We need the link between a gearbox and the beater of a soft-serve freezer. The beater is pulled out forward by hand every day, and must slide back in without tools.

Datum is the front end of the gearbox's hollow shaft: bore 18 mm, 78 long, with a keyway for a 6 x 6 key. The beater's shaft is 20 mm round and ends 6 mm ahead of the datum; its last 24 mm has two flats, 14 across. Around the link is a 56 mm bore, and a plastic ring closes it 37 mm ahead of the datum. Behind the gearbox there is room.

Torque is 23 N·m, 41 at peak, at 187 rpm in one direction. The link must not shift along the gearbox. Mix may leak onto it. Quantity: 200 a year.

Leaking mix calls for stainless, so it is turned from 304 bar. The rear is an 18 mm shank with a 32 mm keyway. A shoulder stops it at the front of the hollow shaft, and a circlip groove at the rear end, so it can't shift.

At 41 N·m, the 14.5 mm left beneath the keyway sees 16T/πd³ = 68 MPa in shear, which 304 carries.

The front is a 40 mm head, 36 long, with a slot 14.1 wide milled right across and 30.2 deep. The beater's flats slide into it with 0.1 mm of play, and some 13 mm of steel stands on each side. The first 6.5 mm is bored to 20.1, so the round part of the beater's shaft is centred there while the flats only turn it. A chamfer at the mouth helps the hand find the bore.

The model, in FreeCAD:

```python
"""Drive shaft. Keyed in the gearbox; the beater's flats slide into its slot.

z runs rearward from the mouth of the head; the datum, the front end of the hollow shaft, is at z = 36.
"""

import FreeCAD as App
import Part
from FreeCAD import Vector

UP = Vector(0, 0, 1)
RIGHT = Vector(1, 0, 0)
BEATER_D = 20
BEATER_END = 338
BEATER_FLATS = 14
FLATS_L = 24
GEARBOX_Y = 383
OUTPUT_D, OUTPUT_L, KEY_W, KEY_L, KEY_DEPTH, CIRCLIP_D, CIRCLIP_T = 18, 78, 6, 32, 3.5, 17, 1.2  # its hollow shaft, DIN 6885 key, DIN 471 circlip
DOG_D, DOG_L = 40, 36  # slotted head of the drive shaft


def turned(profile):
    """Revolves a profile of (diameter, z) points about z."""
    points = [Vector(d / 2, 0, z) for d, z in profile]
    section = Part.Face(Part.makePolygon(points + points[:1]))
    return section.revolve(Vector(0, 0, 0), UP, 360)


def slot(x, z, length, width, depth):
    """A round-ended slot along z, centred on (x, 0, z) and running depth towards +x."""
    r = width / 2
    z0, z1 = z - length / 2 + r, z + length / 2 - r
    a, b = Vector(x, -r, z0), Vector(x, -r, z1)
    c, d = Vector(x, r, z1), Vector(x, r, z0)
    outline = Part.Wire([
        Part.LineSegment(a, b).toShape(),
        Part.Arc(b, Vector(x, 0, z1 + r), c).toShape(),
        Part.LineSegment(c, d).toShape(),
        Part.Arc(d, Vector(x, 0, z0 - r), a).toShape(),
    ])
    return Part.Face(outline).extrude(RIGHT * depth)


DOG_Y = GEARBOX_Y - OUTPUT_L / 2 - DOG_L
DOG_SLOT = BEATER_END + 0.2 - DOG_Y
DOG_PILOT = DOG_SLOT - FLATS_L + 0.3

end, bore = DOG_L + OUTPUT_L, BEATER_D + 0.1
groove_end = end + CIRCLIP_T + 0.1
shaft = turned([
    (0, DOG_PILOT), (bore, DOG_PILOT), (bore, 1), (bore + 2, 0),
    (DOG_D - 2, 0), (DOG_D, 1), (DOG_D, DOG_L), (OUTPUT_D - 0.03, DOG_L),
    (OUTPUT_D - 0.03, end), (CIRCLIP_D, end), (CIRCLIP_D, groove_end), (OUTPUT_D - 0.03, groove_end),
    (OUTPUT_D - 0.03, end + 4), (OUTPUT_D - 2, end + 5), (0, end + 5),
])

width, height = DOG_D + 2, BEATER_FLATS + 0.1
shaft = shaft.cut(Part.makeBox(width, height, DOG_SLOT, Vector(-width / 2, -height / 2, 0)))
shaft = shaft.cut(slot(OUTPUT_D / 2 - KEY_DEPTH, DOG_L + OUTPUT_L / 2, KEY_L, KEY_W, KEY_W))

result = shaft
Part.show(result)
```
